200 a year: a short shaft that takes the tool-turning drive from a belt pulley to a mitre gear inside a robot's wrist. At peak it carries 0.45 N·m, and it runs at up to 4,420 rpm. Allow 100 N of belt pull.

Distances are from the wrist's centre, where the two gear axes cross:
- mitre gear, bore 8, from 7.8 to 20, with an M3 set screw at 16; its tooth forces push it outward
- ball bearings 8 × 19 × 6, from 22 to 28 and from 49 to 55; both slide in their housing, and the inner one has a shoulder on its outer side
- lip seal for 8 mm, from 29 to 34
- pulley, bore 8, from 55 to 68, with an M3 set screw at 63

A cover closes the space at 73. Gear and pulley must come off by hand, and the gear's distance from the centre has to be right without shims.

The bought bores make this an 8 mm shaft, and the loads allow it. Belt pull acts 11 mm outside the outer bearing's middle: 32 × 1,100 / (π × 8³) = 22 MPa. Torsion adds about 4.5 MPa. C45 is ample, and it grinds well.

One collar, 10.5 mm across, fills the space from 20 to 22. The gear's back rests on one side and the inner bearing on the other. That sets the gear's distance, and the outward push goes through the bearing into its housing.

From 22 to 55 the shaft is a single ground journal of 8.005 mm. Both bearings are pressed on it, since they slide in the housing, and the seal runs on the same surface. The two ends are 7.97 mm, so gear and pulley slide on and the bearings pass without force. Each end has a flat 3.5 mm from the axis for its set screw, which then carries 0.45 / 0.0035 = 130 N.

Plain C45 is too soft for the seal: it has about 200 HB, which is under 20 HRC, and a lip needs about 45 HRC or it wears a groove and leaks. So the journal is induction hardened to at least 50 HRC from 28 to 35, and ground afterwards, which also takes out any distortion.

The model, in build123d:

```python
"""Cross shaft."""

from collections import namedtuple
from build123d import *

LEAD = 0.5  # lead-in chamfers
SIDE_Y = 50  # from the wrist's centre to the machined side of the forearm that holds it


def outline(points, radius=0):
    """A closed polygon; a third number in a point rounds that corner."""
    with BuildSketch() as sketch:
        Polygon(*[p[:2] for p in counterclockwise(points)], align=None)
        for p in points:
            if r := (p[2] if len(p) > 2 else radius):
                fillet(sketch.vertices().sort_by_distance((*p[:2], 0))[0], r)
    return sketch.sketch


def counterclockwise(points):
    area = sum(a[0] * b[1] - b[0] * a[1] for a, b in zip(points, [*points[1:], points[0]]))
    return list(points) if area > 0 else list(points)[::-1]


def turned(points):
    """The body of revolution about z of a closed (radius, z) outline."""
    with BuildPart() as part:
        revolve(Plane.XZ * outline(points), Axis.Z)
    return part.part


def block(x0, x1, y0, y1, z0, z1):
    return Solid.make_box(x1 - x0, y1 - y0, z1 - z0, Plane((x0, y0, z0)))


Round = namedtuple("Round", "start outside bore_start inside edge", defaults=[None, (), LEAD])


def step_line(start, steps, sign, edge):
    """(radius, z) along a row of steps, with a chamfer on each outer corner; sign is 1 for an outside and -1 for a bore."""
    points, z = [], start
    for k, (d, end) in enumerate(steps):
        r = d / 2
        before = sign * (r - steps[k - 1][0] / 2) if k else edge + 1
        after = sign * (r - steps[k + 1][0] / 2) if k + 1 < len(steps) else edge + 1
        points += [(r - sign * edge, z), (r, z + edge)] if before > edge else [(r, z)]
        points += [(r, end - edge), (r - sign * edge, end)] if after > edge else [(r, end)]
        z = end
    return points


def round_lines(piece):
    """The outside and the bore of a round piece, both in rising z."""
    outside = step_line(piece.start, piece.outside, 1, piece.edge)
    if not piece.inside:
        return outside, []
    bore = step_line(piece.bore_start, piece.inside, -1, piece.edge)
    if piece.bore_start > piece.start:  # blind
        bore[:2] = [(0, piece.bore_start), (bore[1][0], piece.bore_start)]
    return outside, bore


def round_body(piece):
    outside, bore = round_lines(piece)
    start, end = (0, piece.start), (0, piece.outside[-1][1])
    return turned([*outside, *(bore[::-1] or [end]), *([] if bore and bore[0][0] else [start])])


FLANGE_H = 3
SIDE_END = SIDE_Y + FLANGE_H
MITRE_BACK = 20  # mounting distance of the mitre gears
NOSE_START = MITRE_BACK + 2
TRUNNION_END = SIDE_END + 2
BELT_Y = 63
TOOTH_WIDTH = 10
SHAFT_END = BELT_Y + TOOTH_WIDTH / 2
SHAFT_D, SHAFT_COLLAR, FLAT_AT = 8, 10.5, 3.5  # FLAT_AT: from the axis to the flats


def wrist_shaft(start, nose, journal_end, end, pilot=()):
    """Its journal is ground to k5; its ends slide into their hubs."""
    seat = SHAFT_D - 0.03
    return Round(start, [*pilot, (seat, nose - 2), (SHAFT_COLLAR, nose), (SHAFT_D + 0.005, journal_end), (seat, end)], edge=0.3)


def shaft_flats(shaft):
    """From and to of the flat at each end."""
    *_, start, collar, _, journal_end, end = shaft.start, *[z for _, z in shaft.outside]
    return [(start, collar - 0.5), (journal_end + 0.5, end)]


# The seal's track, from 28 to 35, is induction hardened to at least 50 HRC before the journal is ground.
CROSS_SHAFT = wrist_shaft(8, NOSE_START, TRUNNION_END, SHAFT_END)
shaft = CROSS_SHAFT

with BuildPart() as part:
    add(round_body(shaft))
    add([block(FLAT_AT, 6, -5, 5, *span) for span in shaft_flats(shaft)], mode=Mode.SUBTRACT)

result = part.part
```
